At a robot's elbow, a ribbed conduit 36 mm thick winds on to a steel drum as the arm opens. On one side a disc guides it. On the other it could slip off, and this part must prevent that.

Datum: the drum's axis, with angles from a fixed zero mark.

- Drum: 220 mm outside, wall 2 mm, open end 66 mm above the disc.
- Conduit: its middle runs 32 mm above the disc. A holder at 32 degrees, radius 134 mm, fixes its end; from there up to 330 mm of it wind on, toward larger angles.
- The holder is 28 mm wide, and both it and its screw go in from the open end after this part is in place.
- Side force: only the conduit's own stiffness.
- Dusty hall, hands nearby. 20 a year.

Only the stretch where the conduit lies needs a rim. On the drum the conduit's middle runs at a radius of 110 + 18 = 128 mm, where 330 mm cover 148 degrees, from the holder at 32 to about 180. I make the rim a sector from 45 to 185 degrees. It outlasts the wound length by 5 degrees, and it starts 13 degrees after the holder, about 30 mm along the arc, so the holder and its screw still go in from the open end.

The conduit's outer side lies at 110 + 36 = 146 mm. An outer radius of 150 covers it fully. The inner radius of 108 mm matches the inside of the drum's wall, so the sector sits on the wall's end and is welded there.

The force is small, so 3 mm of S235 sheet will do, laser-cut flat and tumbled to take the edges off before welding.

The part in CadQuery (millimetres):

```python
"""Drum flange."""

import math
import cadquery as cq

DRUM_R = 110
DRUM_T = 2
DRUM_FLANGE, DRUM_FLANGE_ARC = (150, 3), (45, 185)  # it keeps the conduit on the drum


def polar(r, angle):
    return r * math.cos(math.radians(angle)), r * math.sin(math.radians(angle))


def sector(radii, angles):
    """A piece of a ring."""
    inner, outer = radii
    start, end = angles
    middle = sum(angles) / 2
    return (
        cq.Workplane("XY")
        .moveTo(*polar(inner, start))
        .lineTo(*polar(outer, start))
        .threePointArc(polar(outer, middle), polar(outer, end))
        .lineTo(*polar(inner, end))
        .threePointArc(polar(inner, middle), polar(inner, start))
        .close()
    )


sketch = sector((DRUM_R - DRUM_T, DRUM_FLANGE[0]), DRUM_FLANGE_ARC)
t = DRUM_FLANGE[1]

result = sketch.extrude(t)
```
